Above the loading opening of an enclosed machine, one bay of the frame has to be closed off. Nothing is mounted on the panel and no cable passes through it.

The bay is 532.5 wide, between a post and a centre bar, and 330 high between two rails. Each rail has an M5 nut slot in the face towards the bay, 22.5 behind the frame's front. The panel's face lies 2 behind that front. It will be leaned on and wiped down, indoors, and its screws must not show from outside.

We build 40 machines a year.

With no load beyond a leaning hand, a folded tray of 1.5 mm DC01 is enough. Laser cutting and bending need no tool of their own for 40 pieces.

Four flanges, 34 deep, stiffen the face and hide the fastening. The top and bottom ones each have two 5.5 holes, 380 apart and 20.5 behind the face, so the M5 screws meet the slots' centres once the panel sits 2 mm back.

The tray is 530.5 wide, which leaves 1 mm at each side for the coat and the frame's tolerance. It is 329 high: it stands on the lower rail, and 1 mm shims close the gap at the upper screws. The face stays unbroken, so it wipes clean.

CAD program (build123d, mm):

```python
"""Blank header panel. Its outer face is z = 0, 2 behind the frame's front, and the flanges rise into the machine. Y points up; x = y = 0 is the middle of the bay."""

from build123d import *

def grid(dx, dy, x=0, y=0):
    """The corners of a rectangle, or the two ends of a line."""
    return list(dict.fromkeys((x + i * dx / 2, y + j * dy / 2) for i in (-1, 1) for j in (-1, 1)))


CLEAR = {2.5: 2.7, 3: 3.4, 4: 4.5, 5: 5.5, 6: 6.6, 8: 9, 10: 11}
PILOT = 3.3  # for 4.2 sheet metal screws
P = 45
WIDTH, HEIGHT = 1200, 2210
DEPTH = 1400
LEG_Z = 115
DECK_Z = 705
DECK_T = 20
HEADER_Z, WAIST_RAIL_Z, REAR_RAIL_Z = 1790, 1435, 1722  # undersides
UNDER_DECK = DECK_Z - DECK_T
LEG_L = UNDER_DECK - LEG_Z
SIDE_L = DEPTH - 4 * P
FRONT_L = WIDTH - 4 * P
CROSS_L = WIDTH - 2 * P
MULLION_L, CABINET_H = HEIGHT - HEADER_Z - 2 * P, LEG_L - 3 * P
T, PANEL_D, PANEL_INSET = 1.5, 34, 2
PANEL_GAP = 1
PANELS = {"Header": (CROSS_L / 2 - P / 2 - 2, MULLION_L, 380), "Side": (SIDE_L - 2, WAIST_RAIL_Z - DECK_Z - P, 780),
          "Rear top": (CROSS_L - 2, HEIGHT - REAR_RAIL_Z - 2 * P, 700), "Roof": (DEPTH - 2 * P - 2, CROSS_L, 900), "Cabinet side": (SIDE_L - 2, CABINET_H, 780),
          "Cabinet rear": (FRONT_L - 2, CABINET_H, 700), "Floor": (SIDE_L - 2, CROSS_L, 900), "Backplate": (460, CABINET_H, 380)}  # width, height of the opening, screw spacing
HIGH = (Align.CENTER, Align.CENTER, Align.MAX)


def face(axis, at):
    """The plane that looks along "+X", "-Y" and so on. Its two coordinates are the piece's other two, in their order."""
    k, sign = "XYZ".index(axis[1]), int(axis[0] + "1")
    u, v = (i for i in range(3) if i != k)
    unit = lambda i, size=1: Vector(*(size * (j == i) for j in range(3)))
    return lambda a, b: Plane(unit(k, at) + unit(u, a) + unit(v, b), unit(u), unit(k, sign)).location


def spots(on, points):
    return [on.location * Pos(*p) if isinstance(on, Plane) else on(*p) for p in points]


def block(x0, x1, y0, y1, z0, z1, r=0, about=Axis.Z, mode=Mode.ADD):
    box = Solid.make_box(abs(x1 - x0), abs(y1 - y0), abs(z1 - z0), Plane((min(x0, x1), min(y0, y1), min(z0, z1))))
    add(box.fillet(r, box.edges().filter_by(about) if about else box.edges()) if r else box, mode=mode)


def drill(on, points, d, depth):
    with Locations(*spots(on, points)):
        Cylinder(d / 2, depth, align=HIGH, mode=Mode.SUBTRACT)


def flange(a, b, t, leg, angle=90):
    """Folds up the edge from a to b, which has the flat on its left. leg: its straight length, or an outline along and up from a."""
    a, b = Vector(*a), Vector(*b)
    along, up = (b - a).normalized(), Vector(0, 0, t)
    hinge, out = Axis(a + up * 2, -along), along.cross(Vector(0, 0, 1))
    add(Solid.revolve(Face(Wire.make_polygon([a, b, b + up, a + up])), angle, hinge))
    points = leg if isinstance(leg, list) else [(0, 0), ((b - a).length, 0), ((b - a).length, leg), (0, leg)]
    add(Solid.extrude(Face(Wire.make_polygon([a + along * u + out * v for u, v in points])), up).rotate(hinge, angle))


def tray(w, h, depth, t=T, sides=range(4), gap=0):
    """sides: 0 at -y, 1 at +x, 2 at +y, 3 at -x. gap: side 2 stands so far in."""
    y0, x1, y1, x0 = (sign * (size / 2 - 2 * t * (k in sides)) for k, (sign, size) in enumerate(((-1, h), (1, w), (1, h - 2 * gap), (-1, w))))
    block(x0, x1, y0, y1, 0, t)
    corners = [(x0, y0), (x1, y0), (x1, y1), (x0, y1)]
    for k in sides:
        flange(corners[k], corners[(k + 1) % 4], t, depth - 2 * t)


def window(w, h, r, at=(0, 0), t=T):
    block(at[0] - w / 2, at[0] + w / 2, at[1] - h / 2, at[1] + h / 2, 0, t, r=r, mode=Mode.SUBTRACT)


kind = "Header"
holes = ()
pilots = ()
cut = None

w, h, pitch = PANELS[kind]
with BuildPart() as panel:
    tray(w, h, PANEL_D, gap=PANEL_GAP)
    drill(face("+Y", h / 2), grid(pitch, 0, 0, P / 2 - PANEL_INSET), CLEAR[5], h)
    if kind == "Side":
        drill(face("+X", w / 2), [(0, P / 2 - PANEL_INSET)], CLEAR[5], w)
    for at, d in holes:
        drill(Plane.XY.offset(T), [at], d, T)
    if pilots:
        drill(Plane.XY.offset(T), pilots, PILOT, T)
    if cut:
        window(*cut)

result = panel.part
```
